Eight spring contacts of an RJ45 jack must be held in position as one set while they are fitted and wave soldered, and kept apart afterwards. Their roots, 0.7 x 0.45 mm, stand upright on the circuit board: from the jack's centre line and face, at 2.55, -0.51 and -3.57 mm across, 14 mm back; at ±1.53 mm, 15 mm back; and at 3.57, 0.51 and -2.55 mm, 16 mm back. The set slides from the rear into a housing with an opening 10 mm wide and, from 0.8 to 1.8 mm above the board, side guides 11.9 mm apart that end 12.8 mm back; a metal flap closes the opening 17.35 mm back. A plug loads each contact with up to 2.2 N, and 240,000 sets are made a year.

Wave soldering heats the roots while they must stay in place, so I choose glass-filled PBT, flame-retardant, injection moulded. The carrier is a flat block 1.7 mm high that rests on the board.

Each contact has an upright hole 0.62 mm wide for its 0.70 mm root. That 0.08 mm of grip holds the contacts until they are soldered. All eight holes lie along the mould's pull, formed by pins in one half.

The block is 9.8 mm wide, with wings 0.8 mm thick that reach 11.7 mm. They run in the housing's guides with 0.1 mm of play a side at the entry. The front end meets the end of the guides, and the rear end stops at 17.3 mm, just short of the flap, so the set cannot work out. The gate sits on the free front face, where its mark does not touch the sliding wings.

The model, in CadQuery:

```python
"""Contact carrier. The eight contacts are pressed into it; its wings slide into the housing's guides."""

from itertools import cycle
import cadquery as cq

MOUTH_W = 11.9
PIN_PITCH = 1.02
JACK_D = 17.6
ROOM_W = 10
ROOM_Z = (0.8, 3.95)
CARRIER_Y, CARRIER_H, CARRIER_PLAY, CARRIER_GRIP = 12.8, 1.7, 0.1, 0.08
SHIELD_T = 0.25
PLAY = 0.05
HOUSING_D = JACK_D - SHIELD_T - PLAY
CONTACT_T = 0.45
ROOT_W = 0.7
OVER, UNDER, STRAIGHT = (11.65, 0, 14, -1), (8.9, 12, 16, 1), (8.9, 0, 15, 0)


def row(count, pitch):
    return [(i - (count - 1) / 2) * pitch for i in range(count)]


PIN_X = row(8, -PIN_PITCH)  # pins 1 to 8
TAILS = [(x + jog * PIN_PITCH, y) for x, (*_, y, jog) in zip(PIN_X, cycle([OVER, UNDER, STRAIGHT]))]

play = CARRIER_PLAY
depth = HOUSING_D - CARRIER_Y
wing_z = ROOM_Z[0] + play

wings = cq.Workplane("XY", origin=(0, CARRIER_Y, wing_z)).box(
    MOUTH_W - 2 * play, depth, CARRIER_H - wing_z, centered=(True, False, False)
)
slots = (
    cq.Workplane("XY")
    .pushPoints(TAILS)
    .rect(ROOT_W - CARRIER_GRIP, CONTACT_T)
    .extrude(CARRIER_H)
)
carrier = (
    cq.Workplane("XY", origin=(0, CARRIER_Y, 0))
    .box(ROOM_W - 2 * play, depth, CARRIER_H, centered=(True, False, False))
    .union(wings)
    .cut(slots)
)

result = carrier
```
